This is the body of a child's cycling hand, 60 a year, used in rain and mud. It turns on a 30 mm sleeve, 52 mm long, on a 28 mm handlebar grip with 76 mm between flanges; pulled off, the grip leaves 55° below straight ahead. Places are mm behind and above the grip's axis. Along the grip, from the wrist's middle, the sleeve reaches 30 mm outboard and 22 mm inboard; the link and the catch are centred 1 mm outboard, the fingers 3 mm. A 10 mm link with two brake fingers, together 30 mm wide, swings 27.5° about (1, -27.5). Its bearings, 9 mm across, sit on 4 mm pins at (29.2, 17.7) and (32.7, -12.7), 130 N each; it rests on a 5 mm pin at (21.7, 7). A catch with two 8 mm arms, 33 mm wide overall, turns on the first pin, pushed forward by two 8.6 mm springs of 100 N, 25.8 mm apart at height 3.5. A light return spring hangs from (49, 23.5). The 43 mm wrist, with a 10 mm bore to centre it, joins at (64.5, 8) with three M3 screws on a 25 mm circle, one of them straight below its middle, and pulls with 220 N.

So many crossing ways in one body suit powder printing in PA12, and 60 a year would not pay for a mould. The palm is hollow, with 2.2 mm walls, and open at the heel, so powder, water and mud get out.

The bed is 30.3 mm across where the sleeve lies and 28.7 mm beyond its ends. That step keeps the hand from sliding along the bar. The heel behind the grip is solid, because braking presses it against the sleeve, and it has a ledge for each arm of the catch.

Two 3 mm cheeks beside the link carry the pins: 130 N on 2 × 3 × 4 mm is 5 MPa. The first pin gets more, about 190 N, each time the grip pushes the catch aside against its springs: 8 MPa, which PA12 still bears easily. Pin seats are drilled 0.1 mm under size in one jig for a press fit. Fixed short fingers flank the moving pair.

At the wrist, three 4 mm holes take threaded inserts, and two 9 mm holes let the catch's springs in last.

The part in build123d (millimetres):

```python
"""Palm. X runs back from the grip's axis, Y inboard along it from the wrist's middle, Z up. The thumb is the catch; the collar is the wrist's end piece."""

import functools
import math
from build123d import *

GRIP_D = 28
GRIP_PLAY = 0.7
LINER_D = 30
LINER_Y = (-30, 22)
BED_R = 15.15
GAP = 0.3  # between printed pieces that move
WRIST_D = 43
WRIST_X, WRIST_Z = 64.5, 8
WRIST_FLARE = 18.5
PALM_WALL = 2.2
PALM_ROWS = [  # x, outboard y, inboard y, back z, heel z, radius at the heel
    (-6, -30.5, 22.5, 23.5, -17.5, 12),
    (-3, -32.3, 24.3, 23.7, -17.5, 12),
    (8, -33.6, 25.8, 24.5, -17.5, 17),
    (33, -29, 27, 26.6, -17.5, 21),
    (66, -21.8, 21.8, 30, -16, 18),
]
PALM_LEAN, PALM_EDGE = 1.2, 2.5
PALM_ROOM, JAW_WALL = (12, 60.5), 3.5
JAW_ANGLE, JAW_GUIDE, HEEL_LAND, JAW_FLARE, JAW_EDGE = 235, 17, 1.5, 65, 2  # the grip's way out; its front and rear wall, and their lead-ins
SHORT_FINGER = [(6, 20.8, 2.5), (-14, 20.4, 11), (-20.4, 8, 14), (-22, 2, 10), (-25.8, -5.2, 2.2), (-15, -9), (-13, 4), (6, 4, 2.5)]
LITTLE_Y, INDEX_Y = -33, 25
KNUCKLE_RIDGES, RIDGE_PITCH, RIDGE_X, RIDGE_L, RIDGE_W, RIDGE_H = 6, 8.2, 3.5, 19, 7, 1
KNUCKLE_BLEND = [(-10.5, 19.4), (-7.8, 21.4, 3), (-6, 23.5), (-5, 23.5), (-5, 19.4)]  # from the short fingers up to the back of the hand
NICK_D, NICK_DEPTH, NICK_R, NICK_ANGLE = 5, 3, 15.3, 123  # at the root of the little finger
FINGERS_Y, FINGER_W = -3, 15
FINGER_PLAY = 0.4
FINGER_SLOPE, FINGER_BACK, FINGER_DEPTH = 16, 20.8, 10.6  # the straight back: its slope, and its distance from the grip's axis
FINGER_ROOT, FINGER_KNUCKLE = -4, 38.2  # ahead of the grip, along the finger
LINK_CENTRE = (1, -27.5)
FINGER_TRAVEL = 27.5  # 26 degrees pull the lever home, and the rest is for play and give
LINK_T = 10
LINK_OUT = 48.8
LINK_IN = 39.5
BEARING_BORE, BEARING_D, BEARING_W, BEARING_RING = 4, 9, 4, 5.6  # 684, sealed and stainless, in pairs
OUTER_ANGLE, INNER_ANGLE, KEEPER_ANGLE, KEEPER_D = 58, 25, 59, 5  # the keeper pin holds the idle link up, and is its stop
PIN_PLAY = 0.1
PIN_PRESS = 0.1
EYE, EYE_D, EYE_BORE, EYE_T = (49, 25), 6, 3, 2
RETURN_WAY, RETURN_WAY_W = [(36, -25), (58, -25), (53.5, 6), (36, 6)], 6.5
CHEEK_T = 3  # the two walls that carry the pins
CHEEK_FRONT, CHEEK_BACK = [(12, -1), (19, -1), (28.5, -17.5)], [(62, -25), (62, -4), (51, -4), (39, 16), (39, 35)]
LEDGE_Z, HEEL_BLOCK = -2.5, [(10, -20), (23, -20), (23, 10), (10, 10)]  # the heel is solid, and has a ledge for each arm of the thumb
THUMB_Y = -1
THUMB_ARM = 8
THUMB_BOSS_D = 8.6
THUMB_BACK = 33
THUMB_LEAN = 75
THUMB_EDGE = 23
THUMB_SPRING_Z = 3.5
THUMB_PEG_L = 3
THUMB_SPRING_HOLE = 9
THUMB_SPRING = dict(wire=1.6, outer=8.6, active_coils=13.5, free_length=39.6, fitted_length=WRIST_X - THUMB_BACK)  # two of 100 N, with ground ends
COLLAR_BORE = 10
PILOT_L = 3
COLLAR_SCREW_R, COLLAR_SCREW_ANGLE = 12.5, 60
INSERT_D = 4
INSERT_L = 6


def polar(r, angle):
    return r * math.cos(math.radians(angle)), r * math.sin(math.radians(angle))


def off(point, r, angle):
    x, y = polar(r, angle)
    return point[0] + x, point[1] + y


def swung(point, centre, angle):
    """A point of the hand's side view, turned anticlockwise about a centre."""
    arm = (Vector(point) - Vector(centre)).rotate(Axis.Z, angle)
    return centre[0] + arm.X, centre[1] + arm.Y


def on_finger(ahead, under):
    """A point of the hand's side view, ahead of the grip along the fingers, and under their back."""
    (ax, az), (ux, uz) = polar(ahead, 180 + FINGER_SLOPE), polar(FINGER_BACK - under, 90 + FINGER_SLOPE)
    return ax + ux, az + uz


def side(y):
    """The plane of a side view at y; it looks toward -Y."""
    return Plane.XZ.offset(-y)


def outline(points, plane=Plane.XZ):
    """A closed outline; a third number rounds that corner."""
    with BuildSketch(plane) as sketch:
        Polygon(*[p[:2] for p in points], align=None)
        for x, y, radius in (p for p in points if len(p) == 3):
            fillet(sketch.vertices().sort_by_distance((x, y, 0))[0], radius)
    return sketch.sketch


def disc(plane, d, at=(0, 0)):
    with BuildSketch(plane) as sketch:
        with Locations(at):
            Circle(d / 2)
    return sketch.sketch


def sector(plane, inner, outer, start, end, centre=(0, 0)):
    with BuildSketch(plane) as sketch:
        with BuildLine():
            arcs = [CenterArc(centre, r, start, end - start) for r in (inner, outer)]
            Line(arcs[0] @ 0, arcs[1] @ 0)
            Line(arcs[0] @ 1, arcs[1] @ 1)
        make_face()
    return sketch.sketch


def thirds(first):
    return [first + 120 * k for k in range(3)]


LINK_NECK = math.hypot(*LINK_CENTRE) + LINER_D / 2 + GAP  # the inner radius where the link passes over the grip
THUMB_HINGE = off(LINK_CENTRE, LINK_OUT + BEARING_D / 2, OUTER_ANGLE)  # one pin carries the thumb and the outer bearings
INNER_PIN = off(LINK_CENTRE, LINK_IN - BEARING_D / 2, INNER_ANGLE)
KEEPER = off(LINK_CENTRE, LINK_NECK - KEEPER_D / 2 - PIN_PLAY, KEEPER_ANGLE)
PALM_PINS = [(THUMB_HINGE, BEARING_BORE), (INNER_PIN, BEARING_BORE), (KEEPER, KEEPER_D)]
LINK_ROOM = LINK_T + 2 * GAP
THUMB_ROOM = LINK_ROOM + 2 * (CHEEK_T + GAP)
THUMB_FRONT = [off(off(THUMB_HINGE, THUMB_BOSS_D / 2, THUMB_LEAN + 90), -along, THUMB_LEAN) for along in (0, THUMB_EDGE)]
THUMB_SPRING_YS = [THUMB_Y + way * (THUMB_ROOM + THUMB_SPRING["outer"]) / 2 for way in (-1, 1)]
WRIST_PLANE = Plane(origin=(WRIST_X, 0, WRIST_Z), x_dir=(0, 0, 1), z_dir=(1, 0, 0))


def palm_skin(inset=0.0):
    """The palm's outside, or its inside when set in by a wall: flat-backed sections, turned to a cone at the wrist."""
    with BuildPart() as skin:
        sections = []
        for x, y0, y1, back, heel, round_r in PALM_ROWS:
            y0, y1, back, heel, round_r = y0 + inset, y1 - inset, back - inset, heel + inset, round_r - inset
            corners = [(y0, heel, round_r), (y1, heel, round_r), (y1 - PALM_LEAN, back, PALM_EDGE), (y0 + PALM_LEAN, back, PALM_EDGE)]
            sections.append(outline(corners, Plane.YZ.offset(x)))
        loft(sections, ruled=True)
        start, end = PALM_ROOM if inset else (PALM_ROWS[0][0] - 1, WRIST_X)
        cone = [(WRIST_D / 2 - inset + (WRIST_X - x) * math.tan(math.radians(WRIST_FLARE)), x - WRIST_X) for x in (start, end)]
        section = outline([(0, cone[0][1]), *cone, (0, cone[1][1])], Plane(WRIST_PLANE.origin, (0, 0, -1), (0, -1, 0)))
        revolve(section, Axis(WRIST_PLANE.origin, (1, 0, 0)), mode=Mode.INTERSECT)
    return skin.part


def jaw_mouth(d, y=0):
    """A bed of that diameter and its way out, which flares at the fingertips and at the heel, in the side view."""
    walls = []
    for way, length in ((-1, JAW_GUIDE), (1, HEEL_LAND)):
        start = polar(d / 2, JAW_ANGLE + way * 90)
        lip = off(start, length, JAW_ANGLE)
        walls += [start, (*lip, JAW_EDGE), off(lip, d, JAW_ANGLE + way * JAW_FLARE)][::-way]
    with BuildSketch(side(y)) as mouth:
        Circle(d / 2)
        add(outline(walls, Plane.XY))
    return mouth.sketch


def palm_room():
    """The hollow in the palm, less the jaw, the block that holds the link, and the collar's bosses."""
    with BuildPart() as room:
        add(palm_skin(PALM_WALL))
        extrude(jaw_mouth(LINER_D + 2 * JAW_WALL), 40, both=True, mode=Mode.SUBTRACT)
        extrude(outline(HEEL_BLOCK), 40, both=True, mode=Mode.SUBTRACT)
        extrude(outline([(0, 35), (0, -25), *CHEEK_BACK], side(THUMB_Y)), LINK_ROOM / 2 + CHEEK_T, both=True, mode=Mode.SUBTRACT)
        for angle in thirds(COLLAR_SCREW_ANGLE):
            extrude(disc(WRIST_PLANE, 2 * INSERT_D, polar(COLLAR_SCREW_R, angle)), -(INSERT_L + 2.5), mode=Mode.SUBTRACT)
    return room.part


def finger_way(plane):
    """What the fingers sweep in the palm; their root meets its back at the end of their travel."""
    drawn_in = [swung(on_finger(ahead, under), LINK_CENTRE, -FINGER_TRAVEL) for ahead, under in ((FINGER_ROOT, FINGER_DEPTH), (FINGER_ROOT, -GAP), (FINGER_KNUCKLE, -GAP))]
    with BuildSketch(plane) as way:
        with Locations(LINK_CENTRE):
            Circle(LINK_OUT + FINGER_PLAY)
        add(outline([*drawn_in, (-30, drawn_in[0][1])], Plane.XY))
        add(outline([(-30, 0), drawn_in[0], drawn_in[1], (drawn_in[1][0], 30), (-30, 30)], Plane.XY), mode=Mode.INTERSECT)
        add(sector(Plane.XY, 1, LINK_NECK - GAP, 0, 90, LINK_CENTRE), mode=Mode.SUBTRACT)
        add(outline([(-30, 0), (CHEEK_FRONT[0][0], 0), (CHEEK_FRONT[0][0], 17), (-30, 17)], Plane.XY))
    return way.sketch


def thumb_way(plane):
    """What one arm of the thumb sweeps, open to the heel; its front edge is the ledge."""
    top, low = [Vector(p) for p in THUMB_FRONT]
    ledge = low + (top - low) * (LEDGE_Z - low.Y) / (top.Y - low.Y)
    rear = THUMB_BACK + THUMB_PEG_L + 3
    return outline([(0, -25), (rear, -25), (rear, top.Y), (top.X, top.Y), (ledge.X, LEDGE_Z), (0, LEDGE_Z)], plane)


def short_finger(y0, y1):
    with BuildPart() as finger:
        extrude(outline(SHORT_FINGER, side(y1)), y1 - y0)
        fillet(finger.edges().filter_by(Axis.Y, reverse=True), 2)
    return finger.part


def knuckle_ridge():
    """A low swelling on Z = 0: the top of a barrel that lies along X."""
    under = RIDGE_W ** 2 / (8 * RIDGE_H) - RIDGE_H / 2
    with BuildPart() as ridge:
        with BuildSketch(Plane.XZ):
            with BuildLine():
                arc = ThreePointArc((-RIDGE_L / 2, 0.1 - 2 * under), (0, -RIDGE_H - 2 * under), (RIDGE_L / 2, 0.1 - 2 * under))
                Polyline(arc @ 1, (RIDGE_L / 2, -under), (-RIDGE_L / 2, -under), arc @ 0)
            make_face()
        revolve(axis=Axis((0, 0, -under), (1, 0, 0)))
        split(bisect_by=Plane.XY.offset(-0.4))
    return ridge.part


@functools.cache
def make_palm():
    slot = FINGER_W + FINGER_PLAY
    (x0, y0, y1, *_), (x1, _, _, z1, *_), (x2, _, _, z2, *_) = PALM_ROWS[:3]
    with BuildPart() as palm:
        add(palm_skin())
        add(short_finger(LITTLE_Y, FINGERS_Y - slot))
        add(short_finger(FINGERS_Y + slot, INDEX_Y))
        for near, far in ((y0 + PALM_LEAN + PALM_EDGE, FINGERS_Y - slot), (FINGERS_Y + slot, y1 - PALM_LEAN - PALM_EDGE)):
            extrude(outline(KNUCKLE_BLEND, side(far)), far - near, dir=(0, -1, 0))
        # Knuckle ridges on the back of the hand
        back = Plane((RIDGE_X, FINGERS_Y - 1, z1 + (z2 - z1) * (RIDGE_X - x1) / (x2 - x1)), (x2 - x1, 0, z2 - z1), (z1 - z2, 0, x2 - x1))
        with Locations(back), GridLocations(0, RIDGE_PITCH, 1, KNUCKLE_RIDGES):
            add(knuckle_ridge())
        add(palm_room(), mode=Mode.SUBTRACT)
        # The bed: clear of the rubber at both ends, and recessed for the sleeve between them
        extrude(jaw_mouth(GRIP_D + GRIP_PLAY), 40, both=True, mode=Mode.SUBTRACT)
        extrude(jaw_mouth(2 * BED_R, LINER_Y[1] + GAP), LINER_Y[1] - LINER_Y[0] + 2 * GAP, mode=Mode.SUBTRACT)
        extrude(disc(side(LITTLE_Y + NICK_DEPTH), NICK_D, polar(NICK_R, NICK_ANGLE)), 10, mode=Mode.SUBTRACT)
        # Ways for the fingers and, open to the heel, for the link, its bearings and the thumb
        extrude(finger_way(side(FINGERS_Y)), slot, both=True, mode=Mode.SUBTRACT)
        with BuildSketch(side(THUMB_Y)):
            add(sector(Plane.XY, 1, LINK_OUT + GAP, 0, 90, LINK_CENTRE))
            with Locations(off(THUMB_HINGE, -BEARING_D / 2, OUTER_ANGLE)):
                SlotCenterToCenter(BEARING_D, BEARING_D + 2 * GAP, rotation=OUTER_ANGLE)
        extrude(amount=LINK_ROOM / 2, both=True, mode=Mode.SUBTRACT)
        extrude(outline([(0, -25), (0, CHEEK_FRONT[0][1]), *CHEEK_FRONT, (CHEEK_FRONT[-1][0], -25)], side(THUMB_Y)), THUMB_ROOM / 2, both=True, mode=Mode.SUBTRACT)
        for way in (-1, 1):
            extrude(thumb_way(side(THUMB_Y + way * (THUMB_ROOM + THUMB_ARM) / 2)), THUMB_ARM / 2 + GAP, both=True, mode=Mode.SUBTRACT)
            # Collars that touch the bearings' inner rings only
            for centre in (THUMB_HINGE, INNER_PIN):
                extrude(disc(side(THUMB_Y + way * (BEARING_W + PIN_PLAY)), BEARING_RING, centre), 2, dir=(0, way, 0))
        # The return spring's way, open to the heel, and its eye
        extrude(outline(RETURN_WAY, side(THUMB_Y)), RETURN_WAY_W / 2, both=True, mode=Mode.SUBTRACT)
        with BuildSketch(side(THUMB_Y)), Locations(EYE):
            Circle(EYE_D / 2)
            Circle(EYE_BORE / 2, mode=Mode.SUBTRACT)
        extrude(amount=EYE_T / 2, both=True)
        # Seats of the three pins, and their ways in from the inboard side
        for centre, d in PALM_PINS:
            extrude(disc(side(THUMB_Y + THUMB_ROOM / 2), d - PIN_PRESS, centre), THUMB_ROOM + d / 2, mode=Mode.SUBTRACT)
            extrude(disc(side(THUMB_Y + THUMB_ROOM / 2), d + 1.5, centre), -30, mode=Mode.SUBTRACT)
        # The collar's pilot and inserts, and the holes through which the thumb's springs go in
        with Locations(WRIST_PLANE.offset(-1)):
            add(tube(COLLAR_BORE - GAP, 0, PILOT_L + 1, 0.6))
        for angle in thirds(COLLAR_SCREW_ANGLE):
            extrude(disc(WRIST_PLANE, INSERT_D, polar(COLLAR_SCREW_R, angle)), -(INSERT_L + 1.5), mode=Mode.SUBTRACT)
        for y in THUMB_SPRING_YS:
            extrude(disc(Plane.YZ.offset(WRIST_X), THUMB_SPRING_HOLE, (y, THUMB_SPRING_Z)), -10, mode=Mode.SUBTRACT)
    return palm.part


def tube(outer, inner, length, edge=0.0):
    with BuildPart() as part:
        with BuildSketch():
            Circle(outer / 2)
            if inner:
                Circle(inner / 2, mode=Mode.SUBTRACT)
        extrude(amount=length)
        if edge:
            chamfer(part.edges().filter_by(GeomType.CIRCLE).group_by(SortBy.RADIUS)[-1], edge)
    return part.part


result = make_palm()
```
